Each foot of our small dancing robot stands on two crossbars, one at the toe and one at the heel. Please design the bar. Heights are from the floor, widths from the foot's centreline.

The bar lies in a slot across the foot's base, which is 20 mm wide. The slot is 10.1 mm wide, its floor is at 6 mm and the base's top at 10 mm. M2.5 threads in the base lie 5 mm either side of the centreline. Under the bar, 27 mm out on both sides, go rubber soles, 8.3 mm round and 4 mm thick, that touch the floor. On top of each sole lies a force-sensing film, 7.6 mm round and 0.3 mm thick, with a 3 mm tail toward the foot's middle. The film must feel only pressure, no shear. All metal stays 2 mm off the floor.

Worst case, one tip lands with 56 N down and 15 N sideways. Yearly need is eight.

The sensing film settles the tips. Each sole is pressed into a pocket 8 mm across and 2.3 mm deep, with the film on its floor. The pocket's wall takes the 15 N of side force, so the film is only squeezed. A 3.4 mm notch lets its tail out. The sole stands out by 4 + 0.3 − 2.3 = 2 mm, which keeps the metal off the floor.

The middle lies 6 mm up in the slot and the tips' underside is at 2 mm, so the bar drops by 4 mm on each side. Bending thick bar would spoil the flat seat, so I mill the shape from 6061-T6, 10 mm wide and 66 mm across.

The middle is 4 mm thick and flush with the base's top. Two 2.9 mm holes take the screws, which hold the bar down in its slot. With 56 N on one tip, 22 mm from the nearer screw, and 15 N pushing outward at the floor, 8 mm below the bar's mid-height, the stress across its hole is (1232 + 120) / 18.9 = 72 MPa. 6061-T6 yields at 240 MPa or more.

CAD program (FreeCAD, mm):

```python
"""Foot bar. x runs across the foot from its centreline, and y up from the underside of the bar's middle, 6 mm above the floor.

z runs along the foot from the bar's mid-width; the notches open toward -z, where the foot's middle lies.
"""

import math
import FreeCAD as App
import Part
from FreeCAD import Vector

CLEAR = {2: 2.2, 2.5: 2.9, 3: 3.4}
LEAD = 0.3  # lead-in of the soles' pockets
CORNER_R, ROOT_R = 1, 4.5  # inside corners keep the cutter's round
FOOT_Z = 2  # the base's underside
FOOT_T = 8
FOOT_SCREW_X = (-5, 5)
TOE_SPAN = 66
TOE_W = 10
TOE_T = 4
TOE_DROP = 4
TOE_TIP = 11
TOE_FLAT = 11
TOE_BEND_R = 10
TOE_Z = FOOT_Z + FOOT_T - TOE_T  # a bar's underside, in its slot
SOLE_X = 27
SOLE_T = 4
SOLE_SEAT_D = 8  # the pocket grips the sole and takes the traction, so that the force pad on its floor is only pressed
PAD_T = 0.3
PAD_TAIL_W = 3
PAD_NOTCH_W = PAD_TAIL_W + 0.4  # lets the pad's tail out toward the foot's middle
SOLE_SEAT_DEPTH = SOLE_T + PAD_T - TOE_Z + TOE_DROP
SOLE_SEATS = [Vector(x, -TOE_DROP, 0) for x in (-SOLE_X, SOLE_X)]
Y = Vector(0, 1, 0)


def blind(shape, d, depth, way, points, lead=0):
    down = way * -1
    for point in points:
        # the quarter turn puts the seams of the soles' pockets at -z, inside the notches
        shape = shape.cut(Part.makeCylinder(d / 2, depth, point, down).rotated(point, Y, 90))
        if lead:
            shape = shape.cut(Part.makeCone(d / 2 + lead, d / 2, lead, point, down).rotated(point, Y, 90))
    return shape


def both_sides(half):
    return half + [(-x, y) for x, y in reversed(half)]


def corners(solid, *points):
    centres = [(e, e.CenterOfMass) for e in solid.Edges]
    return [e for e, c in centres if any(math.dist((abs(c.x), c.y, c.z), (*p, 0)) < 1e-3 for p in points)]


def foot_bar_blank():
    tip = TOE_SPAN / 2
    half = [(TOE_FLAT, 0), (tip - TOE_TIP, -TOE_DROP), (tip, -TOE_DROP), (tip, TOE_T - TOE_DROP), (TOE_FLAT, TOE_T)]
    points = [Vector(x, y, -TOE_W / 2) for x, y in both_sides(half)]
    blank = Part.Face(Part.makePolygon(points + points[:1])).extrude(Vector(0, 0, TOE_W))
    blank = blank.makeFillet(ROOT_R, corners(blank, half[0]))
    blank = blank.makeFillet(TOE_BEND_R, corners(blank, half[4]))
    return blank.makeFillet(CORNER_R, corners(blank, half[2], half[3]))


bar = foot_bar_blank()
bar = blind(bar, CLEAR[2.5], TOE_T, Y, [Vector(x, TOE_T, 0) for x in FOOT_SCREW_X])
bar = blind(bar, SOLE_SEAT_D, SOLE_SEAT_DEPTH, Y * -1, SOLE_SEATS, LEAD)
for seat in SOLE_SEATS:
    bar = bar.cut(Part.makeBox(PAD_NOTCH_W, SOLE_SEAT_DEPTH, TOE_W, seat - Vector(PAD_NOTCH_W / 2, 0, TOE_W)))

result = bar.removeSplitter()
Part.show(result)
```
